- One cheek of the fork that holds the lower eye of a front damper. Two cheeks make a fork, and a vehicle has two forks: 800 cheeks a year.
- Below: a steel tube 40 mm wide. Its top is flat over the middle 31 mm, between corners of 4.5 mm radius. The eye's centre lies 38 mm above it, over the tube's middle.
- Damper eye: 26 mm across and 19.4 wide. The inner faces of the fork are 20 mm apart.
- Through the eye goes a 10 mm shoulder screw with a shoulder 30 mm long. Its head seats on one outer face of the fork, its nut on the shoulder's end, level with the other face.
- Each damper pushes down with 1.2 kN, 3 kN in jolts, and turns a few degrees about the screw.
- Wheel spray, salt.

The screw fixes the thickness: a 30 mm shoulder less the 20 mm gap leaves 5 mm for each cheek. A flat piece of 5 mm S235, laser-cut, then does everything. Two are welded to the tube and powder coated with it.

In a jolt each cheek takes half of 3 kN. On the screw that is 1,500 / (10 × 5) = 30 MPa of bearing pressure, so no welded boss is needed.

The cheek is 40 mm wide, as wide as the tube. Its foot bears on the whole 31 mm flat, the longest weld that the top gives for side knocks; beyond the flat the tube's corners fall away from it by up to 4.5 mm. It rises 38 mm to the hole and ends 16 mm above it, with 16 mm corners. The hole is 10.2 mm, so that the screw passes both cheeks after welding. It is plugged while the fork is powder coated, since a coat of 0.08 mm would leave only 10.04 mm, and the bare bore is greased when the screw goes in. Around it at least 10.9 mm of metal remains.

The outline is symmetrical, so one piece serves both cheeks of both forks.

CAD program (FreeCAD, mm):

```python
"""Damper lug: one cheek of the fork. The origin is the eye's centre, on one face of the cheek; X points up, and the foot on the tube lies at x = -38."""

import math
import FreeCAD as App
import Part
from FreeCAD import Vector

TYRE_D = 330
AXLE_Z = TYRE_D / 2
SQUARE = (40, 40, 3)
LUG_T = 5
LUG_REACH = 24
LUG_W = 40
EYE_BORE = 10.2
CRADLE_TOP = AXLE_Z + SQUARE[1] / 2
DAMPER_LOW = {"rear": AXLE_Z + SQUARE[1] / 2 + LUG_REACH, "front": CRADLE_TOP + 38}


def plate(face, t, *holes):
    """A flat piece on XY with holes (diameter, spots)."""
    flat = face.extrude(Vector(0, 0, t))
    for d, spots in holes:
        for x, y in spots:
            flat = flat.cut(Part.makeCylinder(d / 2, t, Vector(x, y, 0)))
    return flat


def lug_face(reach):
    half = LUG_W / 2
    r = half - 4
    k = r * math.sqrt(0.5)
    a, b = Vector(-reach, -half, 0), Vector(r - r, -half, 0)
    c, d = Vector(r, r - half, 0), Vector(r, half - r, 0)
    e, f = Vector(r - r, half, 0), Vector(-reach, half, 0)
    edges = [
        Part.LineSegment(a, b).toShape(),
        Part.Arc(b, Vector(k, r - half - k, 0), c).toShape(),
        Part.LineSegment(c, d).toShape(),
        Part.Arc(d, Vector(k, half - r + k, 0), e).toShape(),
        Part.LineSegment(e, f).toShape(),
        Part.LineSegment(f, a).toShape(),
    ]
    return Part.Face(Part.Wire(edges))


result = plate(lug_face(DAMPER_LOW["front"] - CRADLE_TOP), LUG_T, (EYE_BORE, [(0, 0)]))
Part.show(result)
```
